The jaw of our animatronic head is pulled shut by a link on each side. This piece is the lever that turns the left link's pull into torque on the jaw.

It lies flat on the outside of the jaw's side rail. From the hinge axis, an M4 screw goes through on the axis into the jaw shaft, and its head has to be flush. A second M4 clamps horn and rail 11 mm forward and 9 mm down.

The link ends in a rod end: an eye of 14.5 mm round a ball 6 mm wide, held by an M3 screw from the inboard side. The ball's centre is 39 mm forward, 24.5 mm up and 6 mm inboard of the rail's outer face. The eye leans about 5° sideways.

The link pulls with up to 284 N, mostly upward, for a few seconds at stall. Make five a year.

Torque has to reach the rail through two screws 14.2 mm apart. At stall it is 284 N at about 43 mm, or 12 N m, so the second screw sees about 850 N across it. Its hole is 4.2 mm, close enough to locate the screw if the clamped faces slip.

A flat lever is enough: 6061-T6, laser-cut and then milled down to 3 mm round one boss. The boss is 8 mm across and 3 mm high on the inboard side, and puts the ball's centre at the required 6 mm. It also holds the leaning eye off the plate; without it the eye would nearly touch.

The boss is tapped right through, which gives the M3 screw 6 mm of thread. The hinge hole is countersunk from outside. A 14 mm hole between pin and hinge takes out weight and leaves about 5 mm of plate at its narrower side.

CAD program (build123d, mm):

```python
"""Left jaw horn. The hinge axis is at JAW_PIVOT, not at the origin; x runs to the back of the head, y up, z outward from the rail's outer face."""

import math
from functools import cache
from build123d import *

PLATE = 3
CLEAR = {2.2: 2.4, 3: 3.4, 4: 4.5}
SINK = {2.2: 4.4, 3: 6.8, 4: 9}  # countersinks for ISO 7050 and ISO 10642
LEAD_IN = 0.3
CLOSE = 4.2  # holes for M4 screws that locate
BOSS_D, BOSS_H = 8, 3  # under each rod end's ball
JAW_PIVOT, JAW_PIN, JAW_SCREW = (17, -110), (-22, -85.5), (6, -119)
HORN_HOLE, HORN_HOLE_D = (-1, -98.5), 14


def belt(circles):
    """A face wrapped anticlockwise round circles (x, y, radius); a negative radius is a hollow."""
    runs = []
    for (*a, ra), (*b, rb) in zip(circles, circles[1:] + circles[:1]):
        way = math.atan2(b[1] - a[1], b[0] - a[0]) - math.asin((rb - ra) / math.dist(a, b)) - math.pi / 2
        out = Vector(math.cos(way), math.sin(way))
        runs.append((Vector(*a) + out * ra, Vector(*b) + out * rb))
    with BuildSketch() as sketch:
        with BuildLine():
            for (start, end), (following, _) in zip(runs, runs[1:] + runs[:1]):
                Line(start, end)
                TangentArc(end, following, tangent=end - start)
        make_face()
    return sketch.sketch


def reamed(d, depth=None):
    CounterSinkHole(d / 2, d / 2 + LEAD_IN, depth, 90)


DOWN = (Align.CENTER, Align.CENTER, Align.MAX)


def drilled(holes, top):
    """Through holes (place, kind, size) from the face at height top."""
    for place, kind, d in holes:
        with Locations((*place, top)):
            if kind == "sink":
                CounterSinkHole(CLEAR[d] / 2, SINK[d] / 2, counter_sink_angle=90)
            elif kind == "ream":
                reamed(d)
            else:
                Hole((CLEAR[d] if kind == "clear" else d) / 2)


def horn_holes():
    return [(JAW_PIVOT, "sink", 4), (JAW_SCREW, "drill", CLOSE), (JAW_PIN, "tap", 3)]


def horn_blank():
    with BuildSketch() as sketch:
        add(belt([(*JAW_PIN, 4.5), (JAW_SCREW[0] - 1, JAW_SCREW[1] - 1, 5), (*JAW_PIVOT, 9), (3, -97, 9.5)]))
        with Locations(HORN_HOLE):
            Circle(HORN_HOLE_D / 2, mode=Mode.SUBTRACT)
    return sketch.sketch


@cache
def make_left_jaw_horn():
    with BuildPart() as horn:
        extrude(horn_blank(), PLATE, dir=(0, 0, 1))
        with Locations(JAW_PIN):
            Cylinder(BOSS_D / 2, BOSS_H, align=DOWN)
        drilled(horn_holes(), PLATE)
    return horn.part


result = make_left_jaw_horn()
```
